This part keeps a coil's end turns off the steel of one stator tooth. Datum: the stack's end face, and the motor axis.
- Tooth: 4.5 mm wide, from 16.2 to 24.2 mm off the axis; a 1.2 mm hole at 25.1 mm runs through the stack.
- Film 0.25 mm thick lies on both flanks of the tooth and stands 2 mm out of the stack; the insulation must have no gap there.
- Coil of 0.53 mm wire, wound under tension; it builds up 1.6 mm at the inner end and 3.6 mm at the outer.
- At the rear, a ring board lies 6.5 mm above the datum, with 1.7 mm holes at 25.1 mm. Metal starts at 8.5 mm.
- Room: 15.2 to 27 mm off the axis, within the tooth's 30° share.
- Class B winding, 130 °C; potted in epoxy.
- 2.4 million a year, for both stack ends.

PBT-GF30 is stiff enough for the wire's pull, insulates at 130 °C and fills thin walls, so the part is moulded.

A saddle as wide as the tooth rises 2.5 mm. Its sides are upright for the first 2 mm, where the film lies against them, and its top edges are rounded by 0.5 mm for the wire. The inner cheek is 4.5 mm high and the outer one 6.5, each about 0.4 mm above the coil beside it. The outer cheek is 1.8 mm thick and 11 wide, and the ring board rests on it.

A 1.1 mm peg, 2 mm long, enters the stack's hole, and a 1.4 mm post, 1.5 mm long, locates the board with 0.5 mm left to the metal above. The gate sits on the peg's tip, since its vestige stands free in the deep hole. The same part fits the front, where the post has no task.

The part in OpenSCAD (millimetres):

```openscad
// Tooth insulator. Saddle and two cheeks for the end turns, which the liners lap; a peg enters the stack, a post locates the connection board.

$fn = 96;

MOULD_DRAFT = 1;
TOOTH_W = 4.5;
SLOT_FROM = 16.2;
SLOT_TO = 24.2;
PEG_AT = 25.1;
PEG_D = 1.1;
PEG_L = 2;
PEG_POINT = 0.2;
POST_D = 1.4;
POST_L = 1.5;  // ends 0.5 short of the metal above the board
POST_POINT = 0.3;
LINER_PROUD = 2;
SADDLE_R = 0.5;
SADDLE_H = LINER_PROUD + SADDLE_R;
INNER_CHEEK_T = 1;
INNER_CHEEK_W = 7;
INNER_CHEEK_H = 4.5;
OUTER_CHEEK_T = 1.8;
OUTER_CHEEK_W = 11;
OUTER_CHEEK_H = 6.5;
eps = 0.01;

module saddle() {
    translate([SLOT_FROM - INNER_CHEEK_T / 2, 0, 0])
        rotate([90, 0, 90])
            linear_extrude(SLOT_TO - SLOT_FROM + INNER_CHEEK_T)
                hull() {
                    translate([-TOOTH_W / 2, 0])
                        square([TOOTH_W, SADDLE_H - SADDLE_R]);
                    for (side = [-1, 1])
                        translate([side * (TOOTH_W / 2 - SADDLE_R), SADDLE_H - SADDLE_R])
                            circle(SADDLE_R);
                }
}

// Drafted on all four sides, full size at z = 0
module cheek(thick, wide, high) {
    draft = 2 * high * tan(MOULD_DRAFT);
    linear_extrude(high, scale = [1 - draft / thick, 1 - draft / wide])
        square([thick, wide], center = true);
}

// Drafted pin with a chamfered tip, rooted eps below z = 0
module pin(d, l, point) {
    rotate_extrude()
        polygon([
            [0, -eps],
            [d / 2, -eps],
            [d / 2, 0],
            [d / 2 - (l - point) * tan(MOULD_DRAFT), l - point],
            [d / 2 - l * tan(MOULD_DRAFT) - point, l],
            [0, l]
        ]);
}

union() {
    saddle();
    translate([SLOT_FROM - INNER_CHEEK_T / 2, 0, 0])
        cheek(INNER_CHEEK_T, INNER_CHEEK_W, INNER_CHEEK_H);
    translate([SLOT_TO + OUTER_CHEEK_T / 2, 0, 0])
        cheek(OUTER_CHEEK_T, OUTER_CHEEK_W, OUTER_CHEEK_H);
    translate([PEG_AT, 0, OUTER_CHEEK_H])
        pin(POST_D, POST_L, POST_POINT);
    translate([PEG_AT, 0, 0])
        mirror([0, 0, 1])
            pin(PEG_D, PEG_L, PEG_POINT);
}
```
